An 8 kg battery stands on the steel deck of a tracked vehicle and must not jump or slide sideways on rough ground. It is 165 mm across and 120 mm high; separate stops hold it along its 180 mm length. Two M5 threads in the deck lie 98.5 mm on each side of its middle. A plug on top begins 42 mm from the middle along its length. Foam, 3 mm thick, will be stuck under the part and should be squeezed to 2 mm. Allow for an upward jolt of 235 N, which is three times the battery's weight. The battery is changed with a hex key. Build rate: 150 a year.

A hat-shaped strap over the middle holds the battery down and stops it sliding sideways, with only two screws. I fold it from 2 mm DC01, 30 mm wide, which stays 27 mm clear of the plug.

Inside, the legs are 166 mm apart, so the battery has 0.5 mm on each side. The top is 122 mm above the deck, which squeezes the foam to the 2 mm asked for. The foam then takes up the battery's height tolerance and keeps it from rattling.

Each foot reaches 24 mm out from its leg and has a 5.5 mm hole on its thread. Half the jolt, 118 N, acts 14.5 mm from the screw and bends the foot with 1.7 N m. Beside the hole the foot is only 24.5 x 2 mm and sees 105 MPa, which soft sheet takes without yielding. The outline is a plain strip, cut by laser with its two holes and folded four times.

The model, in CadQuery:

```python
"""Battery strap."""

import cadquery as cq

SIDES = (-1, 1)  # near, far
CLEAR = {3: 3.4, 4: 4.5, 5: 5.5, 6: 6.6, 8: 9, 10: 11, 12: 13}
FOAM_GAP = 2
CASE_T = 2
BATTERY, STRAP_W = (180, 165, 120), 30
STRAP_FOOT = 25

STRAP_SCREWS = [(0, s * (BATTERY[1] / 2 + 16)) for s in SIDES]


def make_battery_strap():
    t = CASE_T
    y, z = BATTERY[1] / 2 + 0.5, BATTERY[2] + FOAM_GAP  # inner faces of the legs and the top
    end = y + t / 2 + STRAP_FOOT

    def bends(*corners):
        """Picks the edges across the strap at these (y, z) corners, on both sides."""
        return lambda e: any(
            abs(abs(e.Center().y) - cy) < 0.01 and abs(e.Center().z - cz) < 0.01 for cy, cz in corners
        )

    strap = (
        cq.Workplane("YZ")
        .polyline([
            (-end, 0), (-y, 0), (-y, z), (y, z), (y, 0), (end, 0),
            (end, t), (y + t, t), (y + t, z + t), (-y - t, z + t), (-y - t, t), (-end, t),
        ])
        .close()
        .extrude(STRAP_W / 2, both=True)
    )
    # bent at each corner with an inside radius of t
    strap = strap.edges("|X").filter(bends((y + t, t), (y, z))).fillet(t)
    strap = strap.edges("|X").filter(bends((y, 0), (y + t, z + t))).fillet(2 * t)

    screws = cq.Workplane("XY").pushPoints(STRAP_SCREWS).circle(CLEAR[5] / 2).extrude(2 * t, both=True)
    return strap.cut(screws)


result = make_battery_strap()
```
